Close the rear of a moulded box that sits behind a cabinet door and holds a lock's solenoid and wiring. Heights run from the box's lower end, depths from the door's face; nothing may reach beyond 40 mm.

The box is 24 x 74 mm with 1.8 mm walls and 3 mm corners. Its edge lies 30 behind up to 43.5 mm, then steps to 27 from 46.5 mm. Four M4 screws with 7 mm heads go through you, 8.3 aside: 35 long at 3.7 up, 30 long at 70.3 up. They reach threads that start 7 behind.

You also hold parts in place. The solenoid's rear is 33.1 behind, from 14 to 44 up. A circuit board on edge ends 24.8 behind, 5.1 to 6.3 left of the middle seen from the front, 45.3 to 63.9 up. A sliding stem, 5 wide, has its rear face 25 behind at 64 to 67 up and pushes back with 70 N.

A grommet, neck 6 mm, sits 28.5 behind in the lower wall. In the middle of the upper wall the box has a tongue, 7.6 wide, that reaches 28.8 behind. Live parts: UL 94 V-0. 20,000 a year.

The lid is injection moulded in PA6-GF30 V0, with 1.8 mm walls, 1.2 mm beside the screw heads' pockets, and 0.6 degree draft, so it can carry its hold-downs in one piece.

Its back follows what lies under it: 35.5 mm behind the door over the solenoid, then sloping to 31 mm where the contents are less deep. The edge repeats the box's step, a recess clears the box's tongue by 0.1 mm, and a notch closes round the grommet.

Low ribs meet both ends of the solenoid's frame. One rib stops 0.1 mm short of the board. A tooth 2.2 mm wide at its tip stands 0.2 mm behind the stem, which leaves it free to slide but takes the 70 N when the lock is pulled.

The corners are set in to seat the screw heads, at 33 mm below and 29.7 mm above. The lower heads end 35.6 mm behind the door, the deepest point and well inside 40.

The part in CadQuery (millimetres):

```python
"""Lid. x runs to the right seen from the front; y runs up, with the box's lower end at 24; z runs out from the door's face, so depths are negative."""

import cadquery as cq

SIDES = (1, -1)
CORE_DRAFT = 2
MOULD_DRAFT = 0.6
WALL = 1.8
WINDOW_Y = (38, 60)
BOLT_PLAY = 0.2
STEM_Z = -23.5
STEM_T = 3
BOX_W, BOX_Y, BOX_R = 24, (24, 98), 3
SEAM = [(-10, -30), (67.5, -30), (70.5, -27), (110, -27)]  # y and z of the joint
LID_BACK = [(110, -31), (86.5, -31), (76.5, -35.5), (-10, -35.5)]
SCREW_X = 8.3
SCREW_Y = (94.3, 27.7)
SCREW_SEAT = (-29.7, -33)
SCREW_HOLE = 4.4
CORNER = 7.8  # the square that a corner screw takes
POCKET_Y = (WINDOW_Y[0], 59)
POCKET_Z = -17.7
SOLENOID_Z = POCKET_Z - 1.4
YOKE_Y = (88.2, 91.4)
YOKE_TOOTH = 2.4
TONGUE_W = 7.6
TONGUE_Z = -28.8
CABLE_Z = -28.5
GROMMET_HOLE = 6
SOLENOID_L = 30
SOLENOID_W = 16
SOLENOID_H = 14
SOLENOID_T = 1.2
SOLENOID_Y = POCKET_Y[0] + 0.05
BOARD_W = 23
BOARD_T = 1.2
BOARD_X = -5.1
BOARD_Y = 78.6
BOARD_Z = -WALL - BOARD_W / 2


def pad(xs, ys, z0, z1, draft, r=0):
    """A drafted block; a number for xs is a centred width."""
    x0, x1 = xs if isinstance(xs, tuple) else (-xs / 2, xs / 2)
    outline = cq.Sketch().rect(abs(x1 - x0), abs(ys[1] - ys[0]))
    if r:
        outline = outline.vertices().fillet(r)
    return (
        cq.Workplane("XY", origin=((x0 + x1) / 2, sum(ys) / 2, z0))
        .placeSketch(outline)
        .extrude(z1 - z0, taper=draft)
    )


def across(points, width=60):
    """A side profile of (y, z) points, extruded over a centred width."""
    return cq.Workplane("YZ").polyline(points).close().extrude(width / 2, both=True)


def corners(size, reach=13):
    """The four squares of the corner screws, from `size` inside the box to x = reach, each with 0 for top or 1 for bottom."""
    out = reach - BOX_W / 2
    ends = ((BOX_Y[1] - size, BOX_Y[1] + out), (BOX_Y[0] - out, BOX_Y[0] + size))
    return [((s * (BOX_W / 2 - size), s * reach), ys, k) for s in SIDES for k, ys in enumerate(ends)]


def grown(ys, by):
    return ys[0] - by, ys[1] + by


SCREWS = [(s * SCREW_X, y) for y in SCREW_Y for s in SIDES]
ROOM_Y = (BOX_Y[0] + WALL, BOX_Y[1] - WALL)

front, back = SEAM[-1][1], LID_BACK[-1][1]

room = pad(BOX_W - 2 * WALL, ROOM_Y, front, back, MOULD_DRAFT, BOX_R - WALL).intersect(
    across([(110, 0), *[(y - 0.4, z + WALL) for y, z in LID_BACK], (-10, 0)])
)
for xs, ys, k in corners(CORNER - 0.4):
    room = room.cut(pad(xs, ys, back, front, MOULD_DRAFT, 2.2))
for xs, ys, k in corners(CORNER + 1.2):
    room = room.cut(pad(xs, ys, back, SCREW_SEAT[k] + 1.3, MOULD_DRAFT, 2.2))

lid = (
    pad(BOX_W, BOX_Y, front, back, MOULD_DRAFT, BOX_R)
    .intersect(across([*SEAM, *LID_BACK]))
    .cut(room)
)
for xs, ys, k in corners(CORNER, 16):
    lid = lid.cut(pad(xs, ys, back, SCREW_SEAT[k], CORE_DRAFT, 3))
for x, y in SCREWS:
    lid = lid.cut(
        cq.Workplane("XY", origin=(x, y, front))
        .circle((SCREW_HOLE + 0.1) / 2)
        .extrude(back - front, taper=MOULD_DRAFT)
    )
lid = lid.cut(pad(TONGUE_W + 0.3, (ROOM_Y[1] - 1, BOX_Y[1] + 1), front, TONGUE_Z - 0.1, MOULD_DRAFT))

# the grommet's seat
lid = lid.cut(
    cq.Workplane("XZ", origin=(0, BOX_Y[0] - 1, CABLE_Z))
    .circle(GROMMET_HOLE / 2)
    .extrude(-WALL - 2)
)

# ribs that hold down stem, board and solenoid
ribs = pad(
    YOKE_TOOTH, (YOKE_Y[0] + 0.2, YOKE_Y[1] - 0.4), back, STEM_Z - STEM_T / 2 - BOLT_PLAY, MOULD_DRAFT
).union(
    pad(
        grown((BOARD_X - BOARD_T, BOARD_X), 0.8),
        (BOARD_Y - 1.3, BOARD_Y),
        back,
        BOARD_Z - BOARD_W / 2 - 0.1,
        MOULD_DRAFT,
    )
)
for y in (SOLENOID_Y, SOLENOID_Y + SOLENOID_L - SOLENOID_T):
    ribs = ribs.union(pad(SOLENOID_W - 4, (y, y + SOLENOID_T), back, SOLENOID_Z - SOLENOID_H, MOULD_DRAFT))
ribs = ribs.intersect(across([(110, 0), *[(y, z + 1) for y, z in LID_BACK], (-10, 0)]))

result = lid.union(ribs)
```
